A greenhouse robot's tower is a thin sheet shell, 260 mm wide inside and 118 mm deep. It needs a floor and a top; one part number should serve both.

From the middle of the tower's front (x across, y back):
- As floor: it is bolted to frame beams at x = ±117, y = 32 and 85 (M5), and passes cables at (−72, 59).
- As top: it carries a 0.8 kg lidar's round base, with four M4 screws on a 70 mm circle about (0, 59), at 45° to the axes; a hood, with screws at (±88, 32) and (±88, 95); and the lidar's lead, in a 34 mm grommet at (72, 59).
- The shell and two push handles are screwed on from outside with M5. The handles' screws are at y = 47, 14 and 47 mm from the shelf's outer face. The shell has a further hole a side at y = 95, 30 mm from that face.
- A 3 mm front panel is screwed to the top one at x = ±80, 13 mm from its outer face.
- A person pushes the whole robot, 170 kg, by the handles.

60 a year.

The handles decide the material. Their pull reaches the tower through M5 threads in this part's sides, so I make it of 3 mm S235, laser-cut, bent and powder-coated. The shell can then stay thin.

The base is 259 mm wide, with both sides turned up 60 mm. That leaves room for three rivet nuts a side: two for a handle, and one further back for the shell. At the front a lip 204 mm wide and 26 mm high takes the front panel's M4 nuts.

The shell is 260 mm inside. A shelf of the same width wouldn't go in, since powder at about 0.1 mm a face makes it 260.2 mm. At 259 mm over its sides it is 259.2 mm when coated, and the screws draw the thin shell in.

To serve as floor and top, every blank carries both hole patterns. Turned over about its front-to-back axis, the same sheet has its flanges pointing down and its 34 mm cable hole on the other side. The unused holes cost only seconds of laser time, and one drawing replaces two.

Some rivet-nut holes lie close to the bends, where bending would pull them oval. They are drilled afterwards.

CAD program (OpenSCAD, mm):

```openscad
// Tower shelf. Floor of the tower as it stands here; turned over, the shelf for the lidar.

$fn = 96;
eps = 0.01;

// clearance holes, by thread
CLEAR_4 = 4.5;
CLEAR_5 = 5.5;
RIVET_HOLE_4 = 6.1;
RIVET_HOLE_5 = 7.1;
SHEET = 2;
BODY_Y = 645;
TUBE_W = 20;
PORTAL_Y = [-560, -328, 328, 560];
TOWER_BEAM_Y = SHEET + 1.5 * TUBE_W;
TOWER_W = 264;
TOWER_D = 118;
TOWER_H = 357;
TOWER_RETURN = 28;
FACE_T = 3;
SHELF_T = 3;
SHELF_SIDE = 60;
SHELF_FRONT = 26;
SHELF_PLAY = 0.5;  // on each side in the shell, with room for the powder coat
FACE_SCREWS_HIGH = [[-80, TOWER_H - 13], [80, TOWER_H - 13]];
SHELF_SCREWS = [[47, 14], [47, 47], [95, 30]];  // y, and distance from the shelf's face; the first two also hold the handles
TOWER_FOOT_SCREWS = [for (u = [-117, 117], v = [TOWER_BEAM_Y, BODY_Y + PORTAL_Y[0]]) [u, v]];
TOWER_CABLE_HOLE = [-72, 59];
HOOD_BOSSES = [for (u = [-88, 88], v = [32, 95]) [u, v]];
LIDAR_Y = 59;
PEDESTAL_CIRCLE = 70;
GROMMET_D = 34;

x = TOWER_W / 2 - SHEET - SHELF_PLAY;
bend = 2 * SHELF_T;
back = TOWER_D - SHEET - 3;
front = FACE_T + bend + 1;
lip = 2 * (TOWER_W / 2 - TOWER_RETURN - 2);

function on_circle(diameter, count, start = 0) =
    [for (k = [0 : count - 1])
        let (a = start + k * 360 / count)
        diameter / 2 * [cos(a), sin(a)]];

// Holes that go down into the piece from z = 0.
module holes(points, d, depth) {
    for (p = points)
        translate([p[0], p[1], -depth - eps])
            cylinder(d = d, h = depth + 2 * eps);
}

// Rectangle with its corner at the origin rounded.
module rounded(w, h, r) {
    hull() {
        translate([r, r]) circle(r);
        translate([r, 0]) square([w - r, h]);
        translate([0, r]) square([w, h - r]);
    }
}

// Section of bent sheet: a floor w long and a wall h high, inside radius t.
module folded(w, h, t) {
    difference() {
        rounded(w, h, 2 * t);
        translate([t, t]) rounded(w, h, t);
    }
}

difference() {
    union() {
        // floor and sides
        translate([0, back, 0])
            rotate([90, 0, 0])
                linear_extrude(back - front)
                    for (side = [0, 1])
                        mirror([side, 0])
                            translate([-x, 0])
                                folded(x + 1, SHELF_SIDE, SHELF_T);

        // floor and front lip
        rotate([90, 0, 90])
            linear_extrude(lip, center = true)
                translate([FACE_T, 0])
                    folded(back - FACE_T, SHELF_FRONT, SHELF_T);
    }

    translate([x, 0, 0])
        rotate([90, 0, 90])
            holes(SHELF_SCREWS, RIVET_HOLE_5, 2 * x);

    translate([0, FACE_T, 0])
        rotate([90, 0, 0])
            holes([for (p = FACE_SCREWS_HIGH) [p[0], TOWER_H - p[1]]], RIVET_HOLE_4, SHELF_T);

    translate([0, 0, SHELF_T]) {
        holes(TOWER_FOOT_SCREWS, CLEAR_5, SHELF_T);
        translate([0, LIDAR_Y, 0])
            holes(on_circle(PEDESTAL_CIRCLE, 4, 45), CLEAR_4, SHELF_T);
        holes(HOOD_BOSSES, 3.9, SHELF_T);
        holes([TOWER_CABLE_HOLE], GROMMET_D, SHELF_T);
    }
}
```
